Design the forward one of two members that carry a belt conveyor from one side, so that its endless belt can be slipped off the other.

Positions run from the member's free end, along its axis:
- At 0 the conveyor's far side plate is fastened against the end face by one M8 bolt.
- At 344 to 347 mm it passes through the near side plate.
- At 402 to 462 mm it passes through a 60 mm square post and is welded to it. Holes in post and plate will be cut to suit.
- The deck lies 27 mm above the axis, and the returning belt 33 mm below it.
- Worst load: 450 N, shared equally by the two side plates.
- Wet, hosed food area.
- Ten a year.

The member runs inside the belt's loop, so it should be slim, smooth and easy to rinse. A solid 40 mm round bar of 304 leaves 7 mm under the deck and 13 mm over the returning belt. Tube would be lighter, but its end would need a welded plug to take the bolt.

With 225 N at each plate, the moment at the post's face is 225 × (402 + 57) = 103 N m. The section gives 16 MPa, and the bar's own bending lowers the free end by only about 0.2 mm.

I face the bar to 466 mm, which leaves it 4 mm proud of the post for the weld. The free end is tapped M8, 18 mm deep, and drilled 3 mm further for the tap. Both ends have 1 mm chamfers, which help the bar through the holes.

CAD program (CadQuery, mm):

```python
"""Front arm. z = 0 is the free, tapped end; the brief's positions run from there toward -Z."""

import cadquery as cq

POST = 60
LEG_Y = 260
ARM_D = 40
ARM_PROUD = 4
BED_T = 3
BED_Y = 175
BED_INNER = BED_Y - BED_T
END_THREAD = 18
RUN_ON = 3
COARSE = {4: 0.7, 5: 0.8, 6: 1, 8: 1.25, 10: 1.5, 20: 2.5}


def tapped_end(d, z, depth):
    """A blind tapped hole in the face z, to be cut from the piece."""
    core = round(d - COARSE[d] + 0.01, 1) / 2
    face = cq.Workplane("XY", origin=(0, 0, z))
    thread = face.circle(d / 2).extrude(-depth)
    return thread.union(face.circle(core).extrude(-(depth + RUN_ON)))


def arm_length(upright):
    return BED_INNER + LEG_Y + upright / 2 + ARM_PROUD


upright = POST

length = arm_length(upright)
result = (
    cq.Workplane("XY")
    .circle(ARM_D / 2)
    .extrude(-length)
    .edges("%CIRCLE")
    .chamfer(1)
    .cut(tapped_end(8, 0, END_THREAD))
)
```
